Two launch tubes, each 18 mm outside, lie one above the other along a vehicle's port rail. Design the support that holds them; the same part is used at two stations, 50 mm apart along the tubes.

Measure from the rail's inner face and from the lower edge of its mounting ear. The tube axes are 14 mm inboard, at heights of 27 and 52 mm. Two M4 screws come through the 6 mm rail at a height of 9 mm, 12 mm apart along the tubes.

The tubes slide in from the front and must then be locked, yet come out for service. One shot at a time pushes its tube back with 93 N, shared by both stations. A thruster's jet passes 4 mm below the ear, so nothing may hang lower than that. Inboard there is room to 40 mm. Fresh water, rinsed after use. Two parts a year.

Both tubes need parallel, close bores and the rail needs deep threads, so I mill a solid block from 6061-T6 and anodise it. It measures 28 x 65 x 24 mm, and its underside is level with the ear, clear of the jet.

The bores are reamed to 18.1 mm, so an 18 mm tube slides in. Almost 7 mm of metal stays between them. An M4 set screw enters each bore through the 5 mm inboard wall and locks its tube, without a split clamp.

The 24 mm length leaves 6 mm from each rail screw's axis to the block's end. Their threads are 12 mm deep. The worst shot is from the upper tube: 46.5 N acts 43 mm above the screws, so the couple on them is 46.5 x 43 / 12 = 167 N each. On an M4 stress area of 8.8 mm² that is 19 MPa of shear, which is low.

The outside and bores are made in one direction, and the cross holes are drilled in a jig.

The model, in OpenSCAD:

```openscad
// Launcher block. x runs inboard from the rail's inner face, y up from the ear's lower edge, and z along the tubes.

$fn = 96;
eps = 0.01;

SIDES = [-1, 1];
PITCH = 0.7;  // M4
TAP_DRILL = 3.3;
RAIL_Y = 114;
EDGE_TAP = 12;  // depth of the M4 threads for the rail screws
LAUNCH_Y = -100;
LAUNCH_ZS = [243, 268];
LAUNCH_R = 9;
LAUNCH_BLOCK = [28, 65, 24];
LAUNCH_BLOCK_Z = 216;
LAUNCH_SCREW_PITCH = 12;
LAUNCH_EAR_H = 18;

width = LAUNCH_BLOCK[0];
height = LAUNCH_BLOCK[1];
thickness = LAUNCH_BLOCK[2];

LAUNCH_BORES = [for (z = LAUNCH_ZS) [RAIL_Y + LAUNCH_Y, z - LAUNCH_BLOCK_Z]];
LAUNCH_WALL = width - RAIL_Y - LAUNCH_Y - LAUNCH_R;

// A rectangle through corners [x, y, radius].
module outline(corners) {
    hull()
        for (c = corners)
            translate([c[0] == 0 ? c[2] : c[0] - c[2], c[1] == 0 ? c[2] : c[1] - c[2]])
                circle(r = c[2]);
}

// Threads are plain, at their major diameter.
module thread(size, depth) {
    translate([0, 0, -eps])
        cylinder(d = size, h = depth + eps);
}

// Blind: the drill goes two pitches deeper than the tap.
module tapped(size, depth) {
    thread(size, depth);
    cylinder(d = TAP_DRILL, h = depth + 2 * PITCH);
}

difference() {
    linear_extrude(thickness)
        outline([[0, 0, 2], [width, 0, 6], [width, height, 8], [0, height, 8]]);

    for (bore = LAUNCH_BORES) {
        translate([bore[0], bore[1], -eps])
            cylinder(d = 2 * LAUNCH_R + 0.1, h = thickness + 2 * eps);
        translate([width, bore[1], thickness / 2])
            rotate([0, -90, 0])
                thread(4, LAUNCH_WALL + 1);
    }

    for (s = SIDES)
        translate([0, LAUNCH_EAR_H / 2, (thickness + s * LAUNCH_SCREW_PITCH) / 2])
            rotate([0, 90, 0])
                tapped(4, EDGE_TAP);
}
```
